Each guide roller of a linear axis needs a pin that also lets a fitter move the roller at least 0.5 mm toward or away from its rod. Four an axis, 2,000 a year.

Datum: the pin's axis at the block's split, z up, x along the travel, y away from the rod. The roller's inner ring has a 25 bore and is 25.8 wide, centred on z 0. The aluminium block holds the pin in two 20 mm bores, from z ±12.9 out to its faces at ±22.5; nothing may stand out of these.

Two M4 set screws come in from the +y side, 7.5 off the axis: one at z +17.7 on the +x side, the other at z −17.7 on the −x side. One sets the pin and the other locks it. They touch it about 5.85 mm from the axis. The rod pushes the roller with up to 6,250 N along y.

Turning an offset pin moves the roller without any slide. With a throw of 1.5 mm along the travel at mid-setting, 20 degrees either way shifts the roller by 1.5 × sin 20° = 0.51 mm.

The roller's seat is 25.01 across and 25.6 long, just short of the inner ring. The journals are 19.97, and in spite of the throw they stay inside the seat's outline, so the roller passes over either end and is then pressed onto its seat, which is 0.01 over the ring's bore. At 44 long the pin stays 0.5 mm inside both faces of the block.

Two flats, 4.8 wide and 2 mm off the axis, face the set screws on opposite sides, so one screw blocks each direction of turning. At full load a screw presses with 6,250 × 1.5 / 5.85 = 1,600 N on its rim. That calls for a hard surface: 42CrMo4, turned on two centres, milled, hardened and ground.

The part in OpenSCAD (millimetres):

```openscad
// Eccentric bolt. Journals on Z; the roller's seat is thrown toward +x, and the flats for the lock screws face +y.

$fn = 96;

LEAD_IN = 0.5;
K5 = 0.01;
ROLLER_BORE = 25;
ROLLER_HUB_W = 25.8;
HALF_H = 22.5;
JOURNAL_D = 20;
JOURNAL_PLAY = 0.03;
THROW = 1.5;
BOLT_L = 44;
BOLT_SEAT_L = ROLLER_HUB_W - 0.2;
LOCK_Z = (HALF_H + ROLLER_HUB_W / 2) / 2;
FLAT_X = 0.5;
FLAT_Y = 2;
FLAT_W = 4.8;
SIDES = [-1, 1];

// Cylinder centred on the origin, with a lead-in chamfer at both ends
module chamfered_cylinder(r, h) {
    rotate_extrude()
        polygon([
            [0, -h / 2],
            [r - LEAD_IN, -h / 2],
            [r, -h / 2 + LEAD_IN],
            [r, h / 2 - LEAD_IN],
            [r - LEAD_IN, h / 2],
            [0, h / 2]
        ]);
}

module slot(length, width) {
    hull()
        for (side = SIDES)
            translate([side * (length - width) / 2, 0])
                circle(d = width);
}

difference() {
    union() {
        chamfered_cylinder((JOURNAL_D - JOURNAL_PLAY) / 2, BOLT_L);
        translate([THROW, 0, 0])
            chamfered_cylinder((ROLLER_BORE + K5) / 2, BOLT_SEAT_L);
    }
    // Flats for the lock screws
    for (side = SIDES)
        translate([side * (FLAT_X + JOURNAL_D / 2), FLAT_Y + JOURNAL_D / 2, side * LOCK_Z])
            rotate([90, 0, 0])
                linear_extrude(height = JOURNAL_D / 2)
                    slot(JOURNAL_D, FLAT_W);
}
```
